- Datum: knee axis, which is x; y to the rear, z up. The hip axis is at y = −21, z = 281.
- Purpose: carries a robot's hip drive above the fork of its thigh.
- Hip drive: barrel Ø104 towards −x; flange Ø143 bearing at x = −5; eight M6 on Ø120. Its cables, 14 mm wide together, leave at 45° above the rear.
- Fork: spacer blocks end at x = ±25, over y = −53 to 38, z = 104 to 178, less the lower rear corner beyond a line from (−24, 104) to (38, 178). M8 bolts come through them; their pattern is free.
- The body's closed belly shell sweeps round the hip. Keep radii 73 to 84 free from −22° down, under the hip and up its front as far as 140° (0° is rear, positive up).
- Room: x within ±31; 114.5 mm from the hip at the rear.
- A light cover is screwed to the −x face.
- Load: 647 N m peak, plus 36 kg on the hip.
- 100 a year.

A straight post from fork to hip would cut through the belly shell. So the neck goes round behind it, like a hook, and joins the hip ring only between −22° and 15°, where the shell never comes. The ring ends at radius 72 and the neck starts at 84.5, which leaves a 12.5 mm throat for the shell.

The neck is 29.5 mm deep and 50 mm wide. Its root on the ring is weaker, 20 mm thick and about 44 mm long: 647,000 / (20 × 44²/6) = 100 MPa at peak torque, before the weight and the curve add their share. 7075-T6 takes that with ample reserve.

Round the drive the beam is cut back to 20 mm, to clear the flange. The foot is the full 50 mm thick, with four M8 threads and a dowel hole on each side. A 16 mm channel leads the cables out of the bore.

It is milled from plate from both sides, so a slim cutter needs to reach only half the throat's depth at a time.

The part in build123d (millimetres):

```python
"""Thigh beam. Its neck hooks round to the hip from behind, so that the belly stays closed and bows down into the hook."""

import math
from dataclasses import dataclass
from itertools import groupby
from typing import NamedTuple
from build123d import *

HIP = (-21, 281)
SLIP = 0.04
LEAD = 0.4
WIDE_SLIP = 0.12  # clearance of the leg's pilots, which are 100 across or more
PITCH = {2: 0.4, 2.5: 0.45, 3: 0.5, 4: 0.7, 5: 0.8, 6: 1, 8: 1.25, 10: 1.5}
CLEARANCE = {2: 2.4, 2.5: 2.9, 2.9: 3.3, 3: 3.4, 4: 4.5, 5: 5.5, 6: 6.6, 8: 9, 10: 11}
HEAD = {2: 3.8, 2.5: 4.5, 2.9: 5.6, 3: 5.5, 4: 7, 5: 8.5, 6: 10, 8: 13, 10: 16}  # ISO 4762; 2.9 is the screw for plastics
SUNK_HEAD = 2.24  # ISO 10642, in thread diameters
X = (1, 0, 0)
Y = (0, 1, 0)
Z = (0, 0, 1)
NZ = (0, 0, -1)
UP = (Align.CENTER, Align.CENTER, Align.MIN)
CUT = Mode.SUBTRACT


@dataclass(frozen=True)
class Size:
    """One size of joint module. The output face lies on z = 0 and looks up; the properties are depths below it. Patterns are (circle, thread, count)."""
    n: int  # frame size of the strain wave set
    ratio: int
    rated: float  # N m at the output
    peak: float
    od: float  # circular spline and output bearing
    teeth: float  # pitch diameter
    spline: float  # width of the circular spline
    cup: float  # flexspline, from its boss to the circular spline
    boss: tuple  # diameter, thickness
    boss_screws: tuple
    tie_screws: tuple
    out_d: float  # output ring
    out_len: float
    out_screws: tuple
    dowel: float
    proud: float  # output ring beyond the outer ring
    seal: float  # section of the lip seal
    tube: tuple  # cable sleeve: outside, bore
    tail: tuple  # its rear bearing: bore, outside, width
    bearing: tuple  # rotor bearings: bore, outside, width
    lip: float  # wall behind each rotor bearing
    stator: tuple  # outside, bore, stack, end winding
    rotor_bore: float
    motor: tuple  # N m all day, amperes
    barrel: float
    flange: float
    floor: float  # flange behind the circular spline
    mount_screws: tuple
    post_screws: tuple
    brake: tuple  # diameter, length, ear, N m
    grams: tuple  # reducer, output bearing, motor, brake

    spline_at = property(lambda s: s.out_len + s.cup)
    spline_end = property(lambda s: s.spline_at + s.spline)
    flange_at = property(lambda s: s.spline_at - 2.5)
    seat = property(lambda s: s.spline_end + s.floor)  # where the module bears on its link
    bearing_at = property(lambda s: s.spline_end + 0.5 + s.lip)
    wall_end = property(lambda s: s.bearing_at + s.bearing[2])
    stack_at = property(lambda s: s.wall_end + 0.5 + s.stator[3])
    stack_end = property(lambda s: s.stack_at + s.stator[2])
    plate_at = property(lambda s: s.stack_end + s.stator[3] + 0.5)
    barrel_end = property(lambda s: s.plate_at + 1.5)
    plate_end = property(lambda s: s.plate_at + s.bearing[2] + s.lip)
    brake_end = property(lambda s: s.plate_end + s.brake[1])
    board_at = property(lambda s: s.brake_end + 4.5)
    board_end = property(lambda s: s.board_at + BOARD)
    journal = property(lambda s: s.bearing[0] - 1)  # seats of wave generator, brake hub and encoder
    lead_r = property(lambda s: (s.brake[0] + s.stator[0]) / 4)  # where the motor's leads leave
    lead_hole = property(lambda s: (s.stator[0] - s.brake[0]) / 2 - 1.6)
    inlet_r = property(lambda s: s.barrel / 2 - 8)  # the bus sockets; the outlet lies opposite the inlet
    outlet_r = property(lambda s: s.journal / 2 + 9)
    board_d = property(lambda s: s.barrel - 1)
    pilot = property(lambda s: s.barrel + 4 * (s.n == 40))  # in the leg it is also the shoulder for the support bearing
    rear_at = property(lambda s: s.plate_at - WAVE_WASHER)  # the rear rotor bearing
    tail_end = property(lambda s: s.brake_end + 1.4)
    tail_at = property(lambda s: s.tail_end - s.tail[2])
    shaft_end = property(lambda s: s.tail_at - 0.8)
    shaft_bore = property(lambda s: s.tube[0] + 0.5)
    out_thread = property(lambda s: s.out_len - 4.5)  # depth of the output ring's threads
    mount_thread = property(lambda s: s.floor if s.mount_screws[0] < s.od else s.seat - s.flange_at)


BOARD = 1.6
WAVE_WASHER = 1
GROOVE = (16, 6.5)  # way of the leg's cables along the motor barrel: width, depth
S40 = Size(40, 160, 265, 647, 135, 101.6, 17, 29, (66, 6), (50, 8, 6), (120, 6, 8), 98, 24.5, (82, 6, 8), 8, 4, 5, (32, 26), (30, 37, 4), (40, 52, 7), 1.5,
           (80, 59, 26, 5.5), 48, (2.4, 11), 100, 143, 11.5, (120, 6, 8), (90, 4, 3), (70, 18.5, 3, 4), (1700, 2150, 680, 420))
INSIDE_R = 6.5
LEG_FACE = 77
BEAM_X = (LEG_FACE - S40.seat - 20, LEG_FACE - S40.seat)
BEAM_R = 72
BEAM_NECK = (6, 54)
RAIL_X, RAIL_R = -BEAM_X[0], 73.5  # beyond RAIL_R + 4 from the hip, the beam is as thick to one side as to the other
HOOK_R, HOOK_ENDS, NECK_TANGENT = (84.5, 114), (-22, 15), -41  # the thigh's neck passes behind the belly: its radii about the hip; the angles between which it joins the ring, and at which its back runs out straight
THIGH_BLOCK = ((-53, 104, 8), (-24, 104, 8), (38, 178, 6), (-53, 178, 14))
THIGH_BOLTS = {1: ((-43, 116), (-41, 166), (16, 168), (-12, 140)), -1: ((-43, 142), (-14, 168), (-27, 122), (2, 154))}  # driven and undriven side
THIGH_DOWEL, LEG_DOWEL = (-27, 153), 8


class Bore(NamedTuple):
    """A hole from at along way. kind: drill, countersunk, ream, or tap or seat, which may end in "through". m: the screw that passes or bites; sink: depth of its counterbore."""
    at: tuple
    way: tuple
    d: float
    depth: float
    kind: str = "drill"
    m: float = 0
    sink: float = 0


def clear(spots, way, m, depth, sink=0):
    return [Bore(at, way, CLEARANCE[m], depth, "drill", m, sink) for at in spots]


def tapped(spots, way, m, depth, through=False):
    return [Bore(at, way, m, depth, "tap through" if through else "tap", m) for at in spots]


def drilled(spots, way, d, depth, kind="drill"):
    return [Bore(at, way, d, depth, kind) for at in spots]


def countersink(m):
    return round(SUNK_HEAD * m + 0.2, 1)


def polar(r, angle):
    return r * math.cos(math.radians(angle)), r * math.sin(math.radians(angle))


def bolt_circle(pattern, z, start=None):
    """Places on a bolt circle about z; unless start is given, half a step off the x axis."""
    pcd, _, count = pattern
    return [(*polar(pcd / 2, (180 / count if start is None else start) + k * 360 / count), z) for k in range(count)]


def frame_at(at, z, x=None):
    return Plane(at, x, z).location if x else Plane(at, z_dir=z).location


def point(frame, at=(0, 0, 0)):
    return tuple(round(v, 9) + 0.0 for v in (frame * Pos(*at)).position)


def heading(frame, way=Z):
    return tuple(round(v, 12) + 0.0 for v in ((frame * Pos(*way)).position - frame.position).normalized())


def moved(frame, holes):
    return [h._replace(at=point(frame, h.at), way=heading(frame, h.way)) for h in holes]


def cut_holes(holes):
    """Threads are plain at the major diameter; under a blind one the tap drill goes three pitches further. A seat has a lead-in."""
    for (d, depth, kind, m, sink), alike in groupby(holes, lambda h: h[2:]):
        with Locations(*[frame_at(h.at, h.way) for h in alike]):
            Cylinder(d / 2, depth, align=UP, mode=CUT)
            if kind.startswith("seat"):
                Cone(d / 2 + LEAD, d / 2, LEAD, align=UP, mode=CUT)
            if kind == "countersunk":
                Cone(countersink(m) / 2, d / 2, (countersink(m) - d) / 2, align=UP, mode=CUT)
            if kind == "tap":
                Cylinder((d - PITCH[m]) / 2, depth + 3 * PITCH[m], align=UP, mode=CUT)
            if sink:
                Cylinder(HEAD[m] / 2 + 0.25, sink, align=UP, mode=CUT)


def wrap(*circles):
    """The sketch that a belt encloses round circles (u, v, radius), counter-clockwise."""
    runs = []
    for (u, v, r), (u2, v2, r2) in zip(circles, circles[1:] + circles[:1]):
        out = math.degrees(math.atan2(v2 - v, u2 - u) - math.acos((r - r2) / math.hypot(u2 - u, v2 - v)))
        runs.append((Vector(u, v) + polar(r, out), Vector(u2, v2) + polar(r2, out), out))
    with BuildSketch() as sketch:
        with BuildLine():
            for (u, v, r), before, (a, b, out) in zip(circles, runs[-1:] + runs, runs):
                if r:
                    ThreePointArc(before[1], Vector(u, v) + polar(r, before[2] + (out - before[2]) % 360 / 2), a)
                Line(a, b)
        make_face()
    return sketch.sketch


def disc(r, u=0, v=0):
    with BuildSketch() as sketch:
        with Locations((u, v)):
            Circle(r)
    return sketch.sketch


def slot(a, b, width):
    return wrap((*a, width / 2), (*b, width / 2))


def slab(sketch, axis, a, b, mode=Mode.ADD, at=Location()):
    """Extrudes a sketch from a to b along x (drawn in y, z), y (drawn in x, z) or z (drawn in x, y)."""
    plane, way = {"x": (Plane.YZ.offset(a), X), "y": (Plane.XZ.offset(-a), Y), "z": (Plane.XY.offset(a), Z)}[axis]
    extrude(at * plane.location * sketch, amount=b - a, dir=heading(at, way), mode=mode)


def mount_holes(s, ring_t):
    """Through the ring of the link that holds a module, in the module's frame."""
    return clear(bolt_circle(s.mount_screws, -s.seat - ring_t), Z, s.mount_screws[1], ring_t)


def in_ring(s, frame, ring_t):
    """The bore and screw holes that put a module in a link."""
    return moved(frame, drilled([(0, 0, -s.seat)], NZ, s.pilot + (WIDE_SLIP if s is S40 else SLIP), ring_t, "seat through") + mount_holes(s, ring_t))


def leg_module(z=0, towards=0):
    """Frame of a leg module on the axis at height z. Its cable leaves at towards, in degrees from the top toward +y."""
    return Pos(0, 0, z) * Rot(-towards, 0, 0) * frame_at((LEG_FACE, 0, 0), X, Z)


HIP_MODULE = Pos(0, HIP[0]) * leg_module(HIP[1], 45)
BEAM_T = BEAM_X[1] - BEAM_X[0]


def leg_dowel(x, spot, way, depth=9):
    return drilled([(x, *spot)], (way, 0, 0), LEG_DOWEL, depth, "ream")


def cable_channel(frame, length):
    """A channel in a beam's undriven face, from a module's barrel outward."""
    slab(slot((40, 0), (length, 0), GROOVE[0]), "z", -S40.seat - BEAM_T, -S40.seat - 6, CUT, frame)


def round_hip(r, angle):
    """y and z in the thigh; the angle counts from the rear upward."""
    y, z = polar(r, angle)
    return HIP[0] + y, HIP[1] + z


def pelvis_cover_holes():
    return tapped([(BEAM_X[0], *round_hip(100, a)) for a in (-30, 5)], X, 3, 8)


def thigh_beam_holes():
    sides = [h for s in (1, -1) for h in tapped([(s * RAIL_X, *p) for p in THIGH_BOLTS[s]], (-s, 0, 0), 8, BEAM_T) + leg_dowel(s * RAIL_X, THIGH_DOWEL, -s)]
    return in_ring(S40, HIP_MODULE, BEAM_T) + sides + pelvis_cover_holes()


def thigh_beam_outline():
    (inner, outer), (low, high), front, (*_, top) = HOOK_R, HOOK_ENDS, BEAM_NECK[0], THIGH_BLOCK
    root, tangent = -math.degrees(math.acos((front - HIP[0]) / inner)), NECK_TANGENT
    with BuildSketch() as outline:
        with BuildLine():
            Polyline(round_hip(inner, root), (front, top[1]), top[:2], THIGH_BLOCK[0][:2], THIGH_BLOCK[1][:2], round_hip(outer, tangent))
            ThreePointArc(round_hip(outer, tangent), round_hip(outer, 0), round_hip(outer, high))
            Line(round_hip(outer, high), round_hip(BEAM_R, high))
            ThreePointArc(round_hip(BEAM_R, high), round_hip(BEAM_R, 180), round_hip(BEAM_R, low))
            ThreePointArc(round_hip(BEAM_R, low), Vector(round_hip((BEAM_R + inner) / 2, low)) + polar((inner - BEAM_R) / 2, low + 90), round_hip(inner, low))
            ThreePointArc(round_hip(inner, low), round_hip(inner, (low + root) / 2), round_hip(inner, root))
        make_face()
        for y, z, r in (top, *THIGH_BLOCK[:2], (front, top[1], 10), (*round_hip(outer, high), 10), (*round_hip(BEAM_R, high), INSIDE_R + 2)):
            fillet(outline.vertices().sort_by_distance((y, z, 0))[0], r)
    return outline.sketch


with BuildPart() as beam:
    slab(thigh_beam_outline(), "x", BEAM_X[0], RAIL_X)
    slab(disc(RAIL_R + 4, *HIP), "x", BEAM_X[1], RAIL_X, CUT)
    cable_channel(HIP_MODULE, BEAM_R + 10)
    cut_holes(thigh_beam_holes())

result = beam.part
```
